A small toy foot on rollers may roll forward but not back. This part locks its front roller.

- Datum: foot centre at floor level; x to the left, y back, z up. Forward is −y.
- Ratchet: 15 saw teeth on the roller, 6.2 mm across the tips and 0.4 mm deep. Its axis is at y = −18, z = 3.5, and the teeth span x = −4 to −1.4.
- Seat: a flat web with its top at z = 1.7, 8 mm wide, reaching forward to y = −13.5. Two tabs, 4.5 mm wide and centred on y = 0, stand up through it with inner faces at x = ±2.3 and fold inward.
- Load: the tyre slips before the tooth pushes with more than 0.3 N.
- Drag when rolling forward must be small beside the 0.2 N that moves the foot.
- 4,000 a year; no upkeep.

A hinged pawl would need a pin and a spring. A leaf of 0.1 mm stainless spring strip is both in one, and doesn't rust.

The leaf is 1.6 mm wide and lies in line with the middle of the teeth. It leaves the seat forward, bends up by 25° and meets a tooth on the roller's rear upper side. There a roller turning back pushes the tooth down along the leaf. The free length is 11.8 mm. Even as a strut with a free tip (EI = 24.7 N mm²) it carries π² × 24.7/(4 × 11.8²) = 0.44 N, above the 0.3 N it can get.

It is bent 3° flatter than it sits, so the tip is sprung by about 0.4 mm. That presses it into the gaps between the teeth with 3 × 24.7 × 0.4/11.8³ = 0.02 N. Each tooth that passes lifts it by another 0.4 mm, so the press peaks at 3 × 24.7 × 0.8/11.8³ = 0.04 N, a fifth of the driving force. Only a part of that acts as drag.

The root is 7.6 × 9.5 mm. Notches in both sides leave a waist of 4.2 mm, over which the tabs fold, so no rivet is needed.

CAD program (FreeCAD, mm):

```python
"""Pawl. A leaf that lies behind a tooth of the front roller, so that the foot only rolls forward."""

import math
import FreeCAD as App
import Part
from FreeCAD import Vector

SIDES = (1, -1)  # left, right
TIN = 0.25  # tinplate: steel DC01, tinned
BEND = 0.2
FOLD = TIN + BEND
SLOT_PLAY = 0.15
PLAY = 0.1
PUNCH_R = 0.5
FOOT_RIM_Z = 1.2
BRACKET_Z = FOOT_RIM_Z + 2 * TIN
ROLLER_D = 7
ROLLER_Y = 18
CLICK_D = 6.2
CLICK_TOOTH = 0.4
PAWL_T = 0.1
PAWL_W = 1.6
PAWL_X = -2.8
PAWL_SLOPE = 25
PAWL_R = 1
PAWL_AT = 36
PAWL_ROOT_W = 7.6
PAWL_ROOT_L = 9.5
SOLE_TAB_X = 2.3
SOLE_TAB_W = 4.5


def polar(radius, angle, centre=(0, 0)):
    return centre[0] + radius * math.cos(math.radians(angle)), centre[1] + radius * math.sin(math.radians(angle))


def slot(side, behind, width, deep=FOLD + PLAY):
    """The slot for the tab at that edge; with enough room behind it, it runs out through the side of the sheet as a notch."""
    length = BEND + TIN + behind
    wide = width + 2 * SLOT_PLAY
    inner = side * (SOLE_TAB_X - BEND)
    corner = Vector(min(inner, inner + side * length), -wide / 2, BRACKET_Z - deep)
    return Part.makeBox(length, wide, 2 * deep, corner)


slope = math.radians(PAWL_SLOPE)
tip_y, tip_z = polar(CLICK_D / 2 - 0.9 * CLICK_TOOTH, PAWL_AT, (-ROLLER_Y, ROLLER_D / 2))
leaf = (tip_z - BRACKET_Z - (PAWL_R + PAWL_T) * (1 - math.cos(slope))) / math.sin(slope)
knee = tip_y + leaf * math.cos(slope) + (PAWL_R + PAWL_T) * math.sin(slope)
front = -PAWL_ROOT_L / 2
hinge = (knee, BRACKET_Z + PAWL_T + PAWL_R)


def bend_point(radius, angle):
    """A point of the bend's side profile, at that angle from its start."""
    return Vector(PAWL_X - PAWL_W / 2, *polar(radius, -90 - angle, hinge))


plate = Part.makeBox(PAWL_ROOT_W, PAWL_ROOT_L, PAWL_T, Vector(-PAWL_ROOT_W / 2, front, BRACKET_Z))
plate = plate.makeFillet(PUNCH_R, [e for e in plate.Edges if abs(e.Length - PAWL_T) < 1e-6])
for side in SIDES:
    plate = plate.cut(slot(side, behind=2, width=SOLE_TAB_W))

# side profile of the strip: flat run, bend and leaf
under = [bend_point(PAWL_R + PAWL_T, a) for a in (0, PAWL_SLOPE / 2, PAWL_SLOPE)]
over = [bend_point(PAWL_R, a) for a in (0, PAWL_SLOPE / 2, PAWL_SLOPE)]
run = Vector(0, -math.cos(slope), math.sin(slope)) * leaf
root_under = Vector(PAWL_X - PAWL_W / 2, front, BRACKET_Z)
root_over = root_under + Vector(0, 0, PAWL_T)
profile = Part.Wire([
    Part.LineSegment(root_under, under[0]).toShape(),
    Part.Arc(*under).toShape(),
    Part.LineSegment(under[2], under[2] + run).toShape(),
    Part.LineSegment(under[2] + run, over[2] + run).toShape(),
    Part.LineSegment(over[2] + run, over[2]).toShape(),
    Part.Arc(over[2], over[1], over[0]).toShape(),
    Part.LineSegment(over[0], root_over).toShape(),
    Part.LineSegment(root_over, root_under).toShape(),
])
strip = Part.Face(profile).extrude(Vector(PAWL_W, 0, 0))

result = plate.fuse(strip).removeSplitter()
Part.show(result)
```
